Inside this guide of a small push rod, a nut 9.7 mm wide and 8.7 mm high slides without turning, and outside, users may clamp it as 12 mm square bar. From its rear end, the first 12 mm sit in a collar for an 11.8 mm square and the last 5.5 mm, up to 71 mm, in a cap with an 11.9 mm square socket; pegs of 2.4 mm enter from below at 3 mm and plugs of 2.5 mm at 68 mm, all 1.8 mm off centre. The nut's feet run 3.85 mm below the axis, and beneath the 9 mm rod a contact strip 6.5 wide and 0.2 thick must lie flat and captive; the rod's tip can put 30 N sideways at 131.8 mm, and 20,000 pieces are made a year.

A constant section can do nearly all of this, so I extrude it in 6063-T6 and saw it to 71 mm. The bore is 10 mm square, which leaves the nut 0.3 mm of play and the walls 1 mm.

Two rails, 4 mm below the axis, carry the nut's feet. Grooves 0.3 mm high under the rails hold the strip's edges, so it needs no glue and stays clear of the rod.

Both ends are milled to 11.8 mm, which gives the collar and cap a truer fit than the extruded faces. At the collar's mouth the side load gives 30 x 119.8 = 3,594 N mm, and over 782 mm⁴, with the rails left out, that is 27 MPa, well within the alloy. Four 2.5 mm holes in the underside take the pegs and plugs. Anodising protects the sliding faces.

The part in CadQuery (millimetres):

```python
"""Tube."""

import cadquery as cq

SMALL_LEAD_IN = 0.15
BREAK = 0.1
BODY_L = 58.5
REVEAL = 0.05  # each spigot is milled this much longer than its seat
TUBE, TUBE_R = 12, 0.4  # an extrusion's corner radius
TUBE_WALL, TUBE_SEAT, SPIGOT = 1, 12, 11.8  # both ends are milled to a spigot
TUBE_BORE = TUBE - 2 * TUBE_WALL
TUBE_X = BODY_L - TUBE_SEAT
RAIL_Y, RAIL_Z, GROOVE_Y, GROOVE_H, GROOVE_MOUTH = 2.85, -4, 3.4, 0.3, 0.5  # two rails carry the nut, and grooves under them hold the strip
CAP_X = 112
CAP_L = 7
CAP_WALL = 1.5
SKIRT_L = CAP_L - CAP_WALL
TUBE_L = CAP_X + SKIRT_L - TUBE_X
SPIGOT_LS = (TUBE_SEAT + REVEAL, SKIRT_L + REVEAL)
TUBE_HOLE_D = 2.5
TUBE_HOLE_Y = 1.8
PEG_X, PLUG_X = TUBE_X + 3, CAP_X + 2.5
STRIP_Z = -TUBE_BORE / 2


def mirrored(half):
    """A closed outline from its right half."""
    return [*half, *[(-y, z) for y, z in reversed(half) if y]]


def square(x, width, length):
    return cq.Workplane("YZ", origin=(x, 0, 0)).rect(width, width).extrude(length).edges("|X").fillet(TUBE_R)


def tube_bore():
    """The tube's bore, with its rails and grooves."""
    half = TUBE_BORE / 2
    return (
        cq.Workplane("YZ")
        .polyline(mirrored([(GROOVE_Y, -half), (GROOVE_Y, GROOVE_H - half), (RAIL_Y, GROOVE_MOUTH - half), (RAIL_Y, RAIL_Z), (half, RAIL_Z), (half, half)]))
        .close()
        .extrude(TUBE_L)
        .edges("|X")
        .filter(lambda e: abs(e.Center().y) > half - BREAK)
        .fillet(TUBE_R)
    )


# Holes in the underside for the cover's pegs and the cap's plugs
holes = (
    cq.Workplane("XY", origin=(0, 0, STRIP_Z + BREAK))
    .pushPoints([(x - TUBE_X, y) for x in (PEG_X, PLUG_X) for y in (-TUBE_HOLE_Y, TUBE_HOLE_Y)])
    .circle(TUBE_HOLE_D / 2)
    .extrude(-TUBE)
)

result = (
    square(0, SPIGOT, TUBE_L)
    .faces("<X or >X")
    .edges()
    .chamfer(SMALL_LEAD_IN)
    .union(square(SPIGOT_LS[0], TUBE, TUBE_L - sum(SPIGOT_LS)))
    .cut(tube_bore())
    .cut(holes)
)
```
